In a walking toy, two identical idlers help carry the drive to the rear legs. Design the gear; its steel pin exists. Yearly need: 100,000.

Datum: the mid-plane between two walls at z = ±7 mm, z to the right.
- Each idler meshes with a 24-tooth acetal gear 11 mm away and a 28-tooth acetal gear 12 mm away, module 0.5, 20°. Their common face runs from z = −1.4 to 3.6 mm.
- The pin is 2 mm wire, knurled to 2.26 mm from z = −0.8 to 6.2 mm. A 3 mm collar from 6.2 to 6.8 mm takes thrust on the right. The gear must take thrust on the left.
- A wheel's rim passes 2.1 mm from the pin's axis between z = −6.5 and −2 mm.
- Tooth load: up to 6.7 N, at about 90 rpm, oiled.
- Fitted by hand press without measuring.

The centre distances settle 20 teeth. I mould it in PA6 because both neighbours are acetal, and unlike plastics wear each other less.

The teeth use the whole common face, 5 mm. At 6.7 N the root sees about 6.7 / (5 x 0.5 x 0.32) = 8 MPa, so strength isn't the issue; even walls are. The gear is hollowed from both sides to a 1.5 mm web, with 1.1 mm of rim under the teeth.

A long hub fills the room between the left wall and the collar, from −6.8 to 6.2 mm. It keeps the gear square on its pin, and leaves 0.2 mm at the wall. Its right end is 4.4 mm across. The left end is only 3.6 mm, because the neighbouring wheel passes there; with draft, about 0.2 mm remains.

The 2.06 mm bore slides along the plain wire, then the knurl's crests bite into it, 0.1 mm deep on each side, until the hub meets the collar. That stop replaces measuring.

CAD program (CadQuery, mm):

```python
"""Small idler."""

from math import acos, cos, pi, radians, sin, tan
import cadquery as cq

INNER = 14  # between the plates
MODULE, TEETH, SHIFT, THINNING = 0.5, 20, 0, 0.04
PRESSURE_ANGLE = 20
END_PLAY = 0.4
SHOULDER = (INNER - END_PLAY) / 2  # the thrust faces lie here, on both sides: the hub's left end and the right face of the pin's collar
IDLER_FACE = (-1.4, 3.6)
GEAR_WEB = 1.5
GEAR_RIM = 1.1
SMALL_HUB_DS = (3.6, 4.4)
DRAFT, LEAD_IN, ROOT_FILLET = 1, 0.2, 0.35
KNURL_FIT = 0.2
KNURL_D = 2.26
COLLAR_THICK = 0.6
COLLAR_Z = SHOULDER - COLLAR_THICK
GEAR_BORE = KNURL_D - KNURL_FIT

root_r = MODULE * (TEETH / 2 - 1.25 + SHIFT)
tip_r = MODULE * (TEETH / 2 + 1 + SHIFT)


def toothed(z):
    """Outline of an involute gear at height z, with a tooth on +X."""
    pressure, pitch_r = radians(PRESSURE_ANGLE), MODULE * TEETH / 2
    base_r = pitch_r * cos(pressure)

    def polar(r, angle):
        return r * cos(angle), r * sin(angle)

    def flank(r, side, turn):
        roll = acos(min(base_r / r, 1))
        half = (pi / 2 + 2 * SHIFT * tan(pressure)) / TEETH - THINNING / (2 * pitch_r) + tan(pressure) - pressure - tan(roll) + roll
        return polar(r, turn + side * half)

    deepest = root_r + MODULE / 4  # that the mating tips reach; the root is rounded below it
    low, step = max(base_r, deepest), 2 * pi / TEETH
    outline = cq.Workplane("XY", origin=(0, 0, z)).moveTo(*flank(deepest, -1, 0))
    for k in range(TEETH):
        turn = step * k
        if low > deepest:
            outline = outline.lineTo(*flank(low, -1, turn))
        outline = (
            outline.threePointArc(flank((low + tip_r) / 2, -1, turn), flank(tip_r, -1, turn))
            .threePointArc(polar(tip_r, turn), flank(tip_r, 1, turn))
            .threePointArc(flank((low + tip_r) / 2, 1, turn), flank(low, 1, turn))
        )
        if low > deepest:
            outline = outline.lineTo(*flank(deepest, 1, turn))
        outline = outline.threePointArc(polar(root_r, turn + step / 2), flank(deepest, -1, turn + step))
    return outline.close()


def disc(d, z):
    return cq.Workplane("XY", origin=(0, 0, z)).circle(d / 2)


def core_out(part, end, floor):
    """Hollows a wide gear from one end, down to its web."""
    return part.cut(disc(2 * (root_r - GEAR_RIM), end).extrude(floor - end, taper=DRAFT))


def round_roots(part, *heights):
    """Rounds the inside corners where hubs and rims stand on a web."""
    rings = part.edges("%CIRCLE").filter(lambda edge: any(abs(edge.Center().z - z) < 1e-3 for z in heights))
    return rings.fillet(ROOT_FILLET)


def cut_socket(part, d, mouth, floor):
    """Cuts a round bore from one height to another, with a lead-in at its mouth."""
    way = 1 if floor > mouth else -1
    part = part.cut(disc(d, mouth).extrude(floor - mouth))
    return part.cut(disc(d, mouth + way * LEAD_IN).extrude(-way * LEAD_IN, taper=-30))


def add_hub(part, hub_ds, web, bore=GEAR_BORE):
    """Adds the drafted hub on both sides of a gear's web, and bores it. On the right it ends at its shaft's collar."""
    for hub_d, z in zip(hub_ds, (-SHOULDER, COLLAR_Z)):
        part = part.union(disc(hub_d, z).extrude(sum(web) / 2 - z, taper=-DRAFT))
    for z in (-SHOULDER, COLLAR_Z):
        part = cut_socket(part, bore, z, 0)
    return part


def web_of(face):
    return [(sum(face) + side * GEAR_WEB) / 2 for side in (-1, 1)]


face = IDLER_FACE

spur = toothed(face[0]).extrude(face[1] - face[0])
for z, floor in zip(face, web_of(face)):
    spur = core_out(spur, z, floor)
spur = add_hub(spur, SMALL_HUB_DS, web_of(face))

result = round_roots(spur, *web_of(face))
```
